The wheel of a small teaching robot has to turn three times as fast as its countershaft. Design the small gear on the wheel axle.

Its mate is an acetal gear with 24 teeth of module 1, 20° pressure angle, 25.4 mm over the tips, 21.6 mm at the root and 3.8 mm wide. It runs 16 mm away, centred on the same plane. The axle is a cross, 4.78 mm over its arms, which are 1.84 mm thick. Along the axle there is 8.2 mm of room, centred on the gears' plane, between a beam and a spacer bush.

If the wheel jams, the teeth see up to 5.4 N. The gears run dry and in the open, indoors, and pupils push this one on and off by hand. 40,000 a year.

Three to one against 24 teeth gives 8, and (24 + 8) / 2 = 16 mm centres. The difficulty is room: the root is only 6.1 mm across and the axle takes 4.78 mm of it.

So I turn the teeth to put one over each arm of the cross hole. Each arm has a tooth above its middle. The tooth is 1.2 mm thick at the root and the arm 1.86 mm wide, so the arm's corners have only bare hub over them: about 0.67 mm of wall between the teeth, 0.55 mm beyond the short ones and 0.25 mm at the lip of each mouth. Those four teeth run the full 7.8 mm length and stiffen the hub. The other four are 4.8 mm wide, which covers the mate's 3.8 mm with 0.5 mm to spare each side.

With 5.4 N at its tip, a tooth 1.2 mm thick at the root and 1.95 mm high sees 6 × 5.4 × 1.95 / (3.8 × 1.2²) = about 11.5 MPa. Nylon carries that, and as a different plastic it runs better dry against acetal.

It is injection moulded. Two cross cores meet on a 2 mm land, which grips the axle by 0.02 mm. Nylon takes up moisture from room air and grows by about 0.6%. That opens the hole by 0.03 mm, more than the grip, so the mould must be cut to give 4.76 mm after the gear has taken up its moisture.

The model, in CadQuery:

```python
"""Wheel pinion. Four teeth run the hub's whole length, over the arms of the cross hole."""

from math import acos, copysign, cos, pi, radians, sin, sqrt, tan
import cadquery as cq

PITCH = 8.0
PLAY = 0.1                                  # off each side of a piece
DRAFT = 0.5                                 # degrees, on the cross hole's walls beyond its land
GRIP, LEAD_IN = 2.0, 0.3                    # the land in a cross hole, and the chamfer at its mouth
CROSS_D, CROSS_ARM = 4.76, 1.86             # the cross hole grips only the tips of its arms, and slides at 10 to 25 N


def span(studs):
    """Outside length of a piece of so many studs."""
    return studs * PITCH - 2 * PLAY


WIDTH = span(1)
PRESSURE_ANGLE = 20
MODULE = 1.0
PINION_TEETH = 8
BACKLASH = 0.2                              # of a pair, in modules
PINION_TIP_D, PINION_ROOT_D, PINION_FACE, PINION_RIB = 10.0, 6.1, 4.8, 2.0
SLOPE = tan(radians(DRAFT))


def polar(r, angle):
    return r * cos(angle), r * sin(angle)


def involute(angle):
    return tan(angle) - angle


def cross(d=CROSS_D, arm=CROSS_ARM, z=0):
    """Section of a cross axle or its hole."""
    r, a = d / 2, arm / 2
    end = sqrt(r**2 - a**2)
    return (
        cq.Workplane("XY", origin=(0, 0, z))
        .moveTo(end, -a).threePointArc((r, 0), (end, a)).lineTo(a, a)
        .lineTo(a, end).threePointArc((0, r), (-a, end)).lineTo(-a, a)
        .lineTo(-end, a).threePointArc((-r, 0), (-end, -a)).lineTo(-a, -a)
        .lineTo(-a, -end).threePointArc((0, -r), (a, -end)).lineTo(a, -a)
        .close()
    )


def toothed(count, flank, root_r):
    """A ring of teeth. flank: (radius, half angle) at the foot, middle and tip of the curved flank."""
    (foot_r, foot_a), (mid_r, mid_a), (tip_r, tip_a) = flank
    step = 2 * pi / count
    outline = cq.Workplane("XY").moveTo(*polar(root_r, -foot_a))
    for k in range(count):
        mid = k * step
        if foot_r > root_r:
            outline = outline.lineTo(*polar(foot_r, mid - foot_a))
        outline = (
            outline
            .threePointArc(polar(mid_r, mid - mid_a), polar(tip_r, mid - tip_a))
            .threePointArc(polar(tip_r, mid), polar(tip_r, mid + tip_a))
            .threePointArc(polar(mid_r, mid + mid_a), polar(foot_r, mid + foot_a))
        )
        if foot_r > root_r:
            outline = outline.lineTo(*polar(root_r, mid + foot_a))
        outline = outline.threePointArc(polar(root_r, mid + step / 2), polar(root_r, mid + step - foot_a))
    return outline.close()


def spur_outline(module, count, tip_d, root_d, backlash=BACKLASH):
    """Involute teeth, the first on +x. A negative backlash gives the room inside a ring gear."""
    angle = radians(PRESSURE_ANGLE)
    base_r = module * count / 2 * cos(angle)
    foot_r = max(base_r, root_d / 2)
    half = (pi - backlash) / (2 * count) + involute(angle)
    radii = (foot_r, 0.6 * foot_r + 0.2 * tip_d, tip_d / 2)
    return toothed(count, [(r, half - involute(acos(base_r / r))) for r in radii], root_d / 2)


def cross_hole(land, *mouths):
    """A cross hole along z. It grips on a short land about z = land, and is drafted from there to a lead-in at each mouth."""
    levels = [(land - GRIP / 2, 0), (land + GRIP / 2, 0)]
    for mouth in mouths:
        more = 2 * SLOPE * (abs(mouth - land) - GRIP / 2 - LEAD_IN)
        levels += [(mouth - copysign(LEAD_IN, mouth - land), more), (mouth, more + 2 * LEAD_IN)]
    sections = [cross(CROSS_D + more, CROSS_ARM + more, z).val() for z, more in sorted(levels)]
    return cq.Workplane(obj=cq.Solid.makeLoft(sections, True))


teeth = spur_outline(MODULE, PINION_TEETH, PINION_TIP_D, PINION_ROOT_D).extrude(WIDTH / 2, both=True)

# all teeth over the face width, and only the hub and four ribs beyond it
envelope = (
    cross(PINION_TIP_D + 1, PINION_RIB).extrude(WIDTH / 2, both=True)
    .union(cq.Workplane("XY").circle(PINION_ROOT_D / 2 - PLAY).extrude(WIDTH / 2, both=True))
    .union(cq.Workplane("XY").circle(PINION_TIP_D).extrude(PINION_FACE / 2, both=True))
)

result = teeth.intersect(envelope).cut(cross_hole(0, -WIDTH / 2, WIDTH / 2))
```
